Under the turning platen of a vacuum coater stands a round heater. It needs a wall that keeps heat in and sputtered metal off its ceramic spacers.

Measured from the upper face of the heater's fixed base disc, which is 138 mm in diameter and carries this part:

- The heater plate is 130 mm in diameter, lies from 43 to 54 mm up, and runs at up to 665 °C. It must never touch the wall.
- The platen turns above. It is 140 mm in diameter with its underside at 57 mm, and it must not be touched either.
- Film falls from above, so the wall should stay under the platen's rim.
- High vacuum; no paint, no trapped gas.
- The wall carries only itself. Yearly need: 40.

The wall has to fit between a 130 mm plate and a 140 mm rim. At 138 mm outside it matches the base, to which it is welded, and the platen overhangs it by 1 mm all round.

In 1.5 mm sheet the inside is 135 mm, so the gap to the plate is 2.5 mm. Heated by 645 K the plate grows about 65 × 16 × 10⁻⁶ × 645 = 0.7 mm in radius, and still stands clear even if the wall stays cold.

The wall is 55 mm high, which leaves 2 mm below the platen. If it warmed by 500 K it would grow about 0.5 mm taller. So the slot that film could enter by stays narrow without any rubbing.

Bare 304 sheet gives off little gas and is strong enough for a part without load. A strip about 429 × 55 mm is laser-cut, rolled and seam welded. Turning it from a 138 mm bar would waste nearly all the metal.

CAD program (CadQuery, mm):

```python
"""Heater can. The upper face of the base disc, on which the wall stands, is at z = 45."""

import cadquery as cq

HEATER_CAN_D = 138
HEATER_CAN_LOW = 42
HEATER_CAN_TOP = 100

CAN_FLOOR = HEATER_CAN_LOW + 3
outside = HEATER_CAN_D
inside = HEATER_CAN_D - 3
z0 = CAN_FLOOR
z1 = HEATER_CAN_TOP

result = (
    cq.Workplane("XY")
    .workplane(offset=z0)
    .circle(outside / 2)
    .circle(inside / 2)
    .extrude(z1 - z0)
)
```
